A pawl in a hand-held pipette must follow a toothed rack and drop into teeth only 0.5 mm deep. This spring presses it there. All positions are from the pawl's pin axis.
- The pin is 2 mm across. Between the pawl's cheek and the lever's leg, 2.6 mm of its length is free.
- On one side, the lever's flat shield lies 4.5 mm from the axis. On the other, the pawl has a ledge 4.8 mm from the axis, which runs from 4.4 to 12 mm down.
- In use the pawl turns up to 16° from rest, closing the ledge toward the shield.
- At the pawl's tip, 12.5 mm down, give at least 0.15 N at rest. Stay under 0.5 N at full turn: the pawl skips back over the teeth, and only friction holds the rack.
- The mechanism sits behind open slots and is wiped with 70% ethanol. Yearly need: 20,000.

Only a few tenths of a newton are wanted, in 2.6 mm of pin length, so fine wire and few turns suit. I coil 0.4 mm stainless spring wire to 3 mm mean diameter, with about 2.4 turns. The coil is 1.5 mm long and its 2.6 mm bore runs free on the pin.

The legs are 9 and 10 mm long. One bears on the shield 8 mm down, the other on the pawl's ledge 9 mm down, so neither needs a hook or a hole.

Counting the legs' bending as 0.7 of a turn, the rate is 190,000 × 0.4⁴/(64 × 3 × 3.1) = 8.2 N mm per radian, or 0.14 N mm per degree. The spring is wound with 18° of preload: its legs stand 59° apart when free, and 41° as fitted and drawn. This gives 18 × 0.14/12.5 = 0.2 N at the tip. At full turn it is 34 × 0.14/12.5 = 0.4 N, still light enough for the skip back. The wire then sees 32 × 4.8/(π × 0.4³) = 760 MPa before curvature is counted.

The part in build123d (millimetres):

```python
"""Pawl spring, drawn as fitted with the pawl at rest: its legs stand 41° apart here, and 59° when free.
The origin is on the pin's axis, halfway along the coil; y runs down."""

from math import acos, asin, atan2, degrees, hypot
from build123d import *

CREST = 4
RACK_FACE = CREST - 0.1
TONGUE_T = 0.3
TONGUE_TOP = RACK_FACE - 0.05 - TONGUE_T
PIVOT, REST, SWING = (26, 53.5), 8, 14
SHIELD_IN = 34
SPRING_PIN_R, PAWL_R = 13, 29.5
PAWL_TIP = (7.8, 12.5)
PAWL_LEDGE = (4.8, 1.8)
PAWL_WIRE = 0.4
PAWL_COIL = 1.5


def turned(x, y, angle):
    return Vector(x, y).rotate(Axis.Z, angle)


SPRING_PIN, PAWL_PIN, PAWL_PIN_END = (Vector(PIVOT) + turned(-r, 0, a) for r, a in ((SPRING_PIN_R, REST), (PAWL_R, REST), (PAWL_R, REST - SWING)))
PAWL_L = hypot(*PAWL_TIP)
PAWL_LIFT = degrees(asin(PAWL_TIP[0] / PAWL_L) - asin((TONGUE_TOP - PAWL_PIN.X) / PAWL_L))


def leg_spring(wire, coil, turns, first, last):
    """A wound spring between two leg tips, about its pin: wire, coil radius, pitch, wound angle, and each leg's root and tip."""
    start, end = (degrees(atan2(tip.Y, tip.X) + side * acos(coil / tip.length)) for tip, side in ((first, 1), (last, -1)))
    pitch, wound = wire + 0.05, (end - start) % 360 + 360 * turns
    rise = Vector(0, 0, pitch * wound / 720)
    return wire, coil, pitch, wound, [(turned(coil, 0, start) - rise, first - rise), (turned(coil, 0, end) + rise, last + rise)]


def wound_spring(wire, coil, pitch, wound, legs):
    root = legs[0][0]
    helix = Helix(pitch, -2 * root.Z, coil, center=(0, 0, root.Z)).rotate(Axis.Z, degrees(atan2(root.Y, root.X)))
    with BuildPart() as spring:
        with BuildSketch(Plane(helix @ 0, z_dir=helix % 0)):
            Circle(wire / 2)
        sweep(path=helix, is_frenet=True)
        for root, tip in legs:
            extrude(faces().filter_by(GeomType.PLANE).sort_by_distance(root)[0], (tip - root).length, dir=(tip - root).normalized())
    return spring.part


PAWL_TIPS = (turned(PAWL_R - SHIELD_IN + PAWL_WIRE / 2, 8, REST), turned(PAWL_LEDGE[0] - PAWL_WIRE / 2, 9, PAWL_LIFT))
PAWL_SPRING = leg_spring(PAWL_WIRE, PAWL_COIL, 2, *PAWL_TIPS)

result = wound_spring(*PAWL_SPRING)
```
